Please design the bracket that carries a robot head's jaw and its servo; we build 20 a year. Datum: the jaw's hinge line at the head's middle, in mm.

- **Seat**: a flat pad 13.5 below, from 19 ahead to 39 behind, 46 wide in front and 70 behind. M3 threads 30 either side, 21 and 34 behind. Pegs, 4 across and 2.6 tall: 10 left, 5 ahead; 17 right, 25 behind.
- **Servo**: case 40.4 × 20, output on the hinge line facing right, 10.1 from the case's front end. Its ears' seat is 9.9 right, the case's floor 15.8 left. Four M3 ear screws, 49.5 × 10 apart.
- **Left pivot**: a 5 mm shoulder screw, M4 thread, shoulder starting 26 left.
- **Mouth sheet**: 51 × 29, upright, its back 19 ahead.

Either pivot may see 50 N backwards. The servo stalls at 0.85 N m. Its lead needs holding.

Nobody sees this piece, and it has many bosses, so it is filament-printed in ABS on its flat sole.

The sole is 3 mm thick. The left peg fits a 4.3 mm hole and sets the position. The other sits in a 4.3 × 5.3 mm slot that points at the first, so it only stops rotation and the two can't fight over their spacing.

Two posts, 8.5 mm deep, take the servo's ear screws in heat-set inserts. The servo drops between them from above.

The pivot post is 9.5 mm thick, for an 8 mm long M4 insert, and clears the servo's floor by 0.7 mm. Its foot is 6.5 mm wide and, with the rib in front of it, 26 mm long where it meets the sole. With 50 N acting 10.5 mm above that section, the bending stress is 50 × 10.5 / 732 = 0.7 MPa.

A low strip along the front backs the glued mouth sheet, and a small waisted post takes a cable tie for the lead.

CAD program (FreeCAD, mm):

```python
"""Jaw bracket. The hinge line runs along x at y = -35, z = 105; ahead is -y and left is -x."""

import math
import FreeCAD as App
import Part
from FreeCAD import Vector

UNIT_PLAY = 0.25  # a side, round a bought unit
PEG_PLAY = 0.15  # a side, round the pegs that locate the bracket
PEG_SLOT = 1  # the second peg of such a pair has this much more room, along the line to the first
LEAD_IN = 0.4
CLEAR = {2: 2.4, 3: 3.4, 4: 4.5}  # clearance holes, by screw
INSERT_D = {2: 3, 3: 4, 4: 5.6}  # holes of the heat-set inserts, by thread
INSERT_L = {2: 4, 3: 5, 4: 8}
TIE_W, TIE_T, TIE_DROP = 5, 6, 4  # waist of a cable tie's post, and how far it lies under the top
PEG_D = 4
JAW_Y, JAW_Z = -35, 105  # its hinge
ARM_X = 26.5
DISC_SUNK = 1
POST_X, POST_T, PIVOT_POST_T = 26, 8.5, 9.5
SOLE_HALF = 23
PAD_TOP, SOLE_T, SOLE_FRONT, SOLE_BACK = 91.5, 3, -54, 4
JAW_BRACKET_TOP = 115
JAW_BRACKET_SCREWS = [(-30, -14), (30, -14), (-30, -1), (30, -1)]
JAW_BRACKET_PEGS = [(-10, -40), (17, -10)]
GROMMET_LIP = 1
STANDARD = {"length": 40.4, "holes": (49.5, 10), "nose": 10.1, "horn_face": 16.6}
SIDES = (-1, 1)
ABOVE = Vector(0, 0, 1)
LEFT = Vector(-1, 0, 0)
RIGHT = Vector(1, 0, 0)


def block(x, y, z):
    """A box between two values on each axis."""
    return Part.makeBox(x[1] - x[0], y[1] - y[0], z[1] - z[0], Vector(x[0], y[0], z[0]))


def prism(points, way):
    """A closed outline, extruded along a vector."""
    return Part.Face(Part.makePolygon(points + points[:1])).extrude(way)


def places(points, z):
    return [Vector(x, y, z) for x, y in points]


def bores(shape, mouths, inward, d, depth, lead_in=LEAD_IN):
    """Flat-bottomed holes, each with a chamfered mouth."""
    for mouth in mouths:
        shape = shape.cut(Part.makeCylinder(d / 2, depth, mouth, inward))
        if lead_in:
            shape = shape.cut(Part.makeCone(d / 2 + lead_in, d / 2, lead_in, mouth, inward))
    return shape


def insert_holes(shape, mouths, inward, thread):
    return bores(shape, mouths, inward, INSERT_D[thread], INSERT_L[thread] + 1.5, 0.3)


def both_halves(right):
    return [*right, *[(-x, y) for x, y in reversed(right)]]


def ear_holes(servo):
    middle, (along, across) = servo["nose"] - servo["length"] / 2, servo["holes"]
    return [(middle + x * along / 2, y) for x in SIDES for y in (-across / 2, across / 2)]


def tie_post(foot, top, thick=TIE_T):
    """A tapered post with a waist for a cable tie, and a head that keeps the tie on."""
    waist = TIE_W / 2
    outline = both_halves([(waist + top / 4, 0), (waist, top - TIE_DROP - 2), (waist, top - TIE_DROP + 2), (waist + 0.8, top - 1), (waist + 0.8, top)])
    return prism([foot + Vector(0, y, z) for y, z in outline], LEFT * thick)


def bracket_sole():
    """The sole of the jaw bracket, with rounded corners behind its front."""
    x, y = JAW_BRACKET_SCREWS[1]
    outline = both_halves([(SOLE_HALF, SOLE_FRONT), (SOLE_HALF, y - 5), (x + 5, y - 5), (x + 5, SOLE_BACK)])
    sole = prism(places(outline, PAD_TOP), ABOVE * SOLE_T)
    corners = [e for e in sole.Edges if e.BoundBox.ZLength > SOLE_T / 2 and e.CenterOfMass.y > SOLE_FRONT + 1]
    return sole.makeFillet(3, corners)


def slot(centre, length, width, height, angle):
    """An upright slot; length is between the centres of its ends."""
    x, r = length / 2, width / 2
    outline = Part.Wire([
        Part.LineSegment(Vector(-x, -r, 0), Vector(x, -r, 0)).toShape(),
        Part.Arc(Vector(x, -r, 0), Vector(x + r, 0, 0), Vector(x, r, 0)).toShape(),
        Part.LineSegment(Vector(x, r, 0), Vector(-x, r, 0)).toShape(),
        Part.Arc(Vector(-x, r, 0), Vector(-x - r, 0, 0), Vector(-x, -r, 0)).toShape(),
    ])
    body = Part.Face(outline).extrude(ABOVE * height)
    body.Placement = App.Placement(centre, App.Rotation(ABOVE, angle))
    return body


JAW_SERVO = Vector(ARM_X + DISC_SUNK - STANDARD["horn_face"], JAW_Y, JAW_Z)
JAW_EARS = [JAW_SERVO + Vector(-GROMMET_LIP, -x, -y) for x, y in ear_holes(STANDARD)]
JAW_PIVOT = Vector(-POST_X, JAW_Y, JAW_Z)
JAW_POST = Vector(PIVOT_POST_T - POST_X, SOLE_FRONT + 5, JAW_Z + 6)

seat, sole_top = JAW_SERVO.x - GROMMET_LIP, PAD_TOP + SOLE_T
near, far = JAW_Y - STANDARD["nose"] - UNIT_PLAY, JAW_Y - STANDARD["nose"] + STANDARD["length"] + UNIT_PLAY
(first, second), peg_hole = JAW_BRACKET_PEGS, PEG_D + 2 * PEG_PLAY
slant = math.degrees(math.atan2(second[1] - first[1], second[0] - first[0]))

bracket = bracket_sole()
bracket = bores(bracket, places(JAW_BRACKET_SCREWS, PAD_TOP), ABOVE, CLEAR[3] + 2 * PEG_PLAY, SOLE_T, 0)
bracket = bores(bracket, places([first], PAD_TOP), ABOVE, peg_hole, SOLE_T)

# the first peg locates the bracket, and the second only keeps it from turning
slot_mouth = Vector(second[0], second[1], PAD_TOP)
bracket = bracket.cut(slot(slot_mouth, PEG_SLOT, peg_hole, SOLE_T, slant))
rim = [e for e in bracket.Edges if (e.CenterOfMass - slot_mouth).Length < peg_hole / 2 + 0.1 and e.BoundBox.ZMax < PAD_TOP + 0.1]
bracket = bracket.makeChamfer(LEAD_IN, rim)

parts = []
for span in ((SOLE_FRONT, near), (far, SOLE_BACK)):  # posts for the servo's ears
    parts.append(block((seat - POST_T, seat), span, (sole_top, JAW_BRACKET_TOP)))
parts.append(block((-SOLE_HALF, seat), (SOLE_FRONT, SOLE_FRONT + 1.6), (sole_top, sole_top + 6)))  # backing of the baffle
pivot_post = [(-SOLE_HALF, sole_top), (PIVOT_POST_T - POST_X, sole_top), (PIVOT_POST_T - POST_X, JAW_Z + 6), (-POST_X, JAW_Z + 6), (-POST_X, sole_top + 4)]
parts.append(prism([Vector(x, JAW_Y - 7, z) for x, z in pivot_post], Vector(0, 14, 0)))  # post for the shoulder screw
parts.append(block((-SOLE_HALF, PIVOT_POST_T - POST_X), (SOLE_FRONT, JAW_Y), (sole_top, JAW_Z + 6)))
parts.append(tie_post(JAW_POST, 9))
for part in parts:
    bracket = bracket.fuse(part).removeSplitter()

bracket = insert_holes(bracket, JAW_EARS, LEFT, 3)
bracket = insert_holes(bracket, [JAW_PIVOT], RIGHT, 4)

result = bracket
Part.show(result)
```
